The filament spool of a wooden 3D printer hangs on the outside of one of its planks. We need the support that it turns on.

- Spools have a 52 mm bore and are up to 75 mm wide. A full one counts as 15 N, with the filament leaving 94 mm from the spool's centre.
- Changing a spool must take one hand and no tool, and a jerk on the filament must not pull it off.
- The spool has to stay clear of the plank's face while it turns.
- The plank is 18 mm plywood. An M8 × 100 bolt comes through it from behind, its head flush with the far face; washer and nut together are 8.4 mm high.
- The nut should not catch sleeves or the spool.
- The support stays on the plank for good. Yearly need: 20.

A fixed peg is enough, because the spool may slide on it. With a friction coefficient of 0.3, a full spool drags 0.3 × 15 × 26/94 = 1.2 N on the filament, so bearings would be wasted.

It is turned in beech along the grain, a hard wood that wears smooth. The neck is 45 mm in diameter, and the 52 mm bore hangs on its top. At the outer end a 50 mm lip stands 2.5 mm above the neck. To take the spool off you lift it over the lip, which the bore clears by 2 mm. A pull along the peg meets the lip. The lip's outer edge is chamfered to lead the next spool on.

A 62 mm flange, 4 mm thick, keeps the spool off the plank and spreads the bolt's pressure. Flange and lip are 76 mm apart, for 75 mm spools. The nut sits in a recess 24 mm wide and 14 mm deep, and the bolt's end stays inside it.

The part in CadQuery (millimetres):

```python
"""Spool arbor. A peg, bolted to the plank for good. The spool hangs on it behind the lip, and is lifted off by hand."""

import cadquery as cq

ARBOR_D, ARBOR_L, ARBOR_FLANGE_D, ARBOR_FLANGE, ARBOR_LIP_D, ARBOR_LIP = 45, 84, 62, 4, 50, 4  # for spools up to 75 wide
ARBOR_RECESS_D = 24
ARBOR_RECESS = 14

ARBOR_BORE, ARBOR_CHAMFER = 8.2, 2

result = (
    cq.Workplane("XY")
    .circle(ARBOR_FLANGE_D / 2)
    .extrude(ARBOR_FLANGE)
    .faces(">Z")
    .workplane()
    .circle(ARBOR_D / 2)
    .extrude(ARBOR_L - ARBOR_LIP - ARBOR_FLANGE)
    .faces(">Z")
    .workplane()
    .circle(ARBOR_LIP_D / 2)
    .extrude(ARBOR_LIP)
    .faces(">Z")
    .edges()
    .chamfer(ARBOR_CHAMFER)
    .faces(">Z")
    .workplane()
    .cboreHole(ARBOR_BORE, ARBOR_RECESS_D, ARBOR_RECESS)
)
```
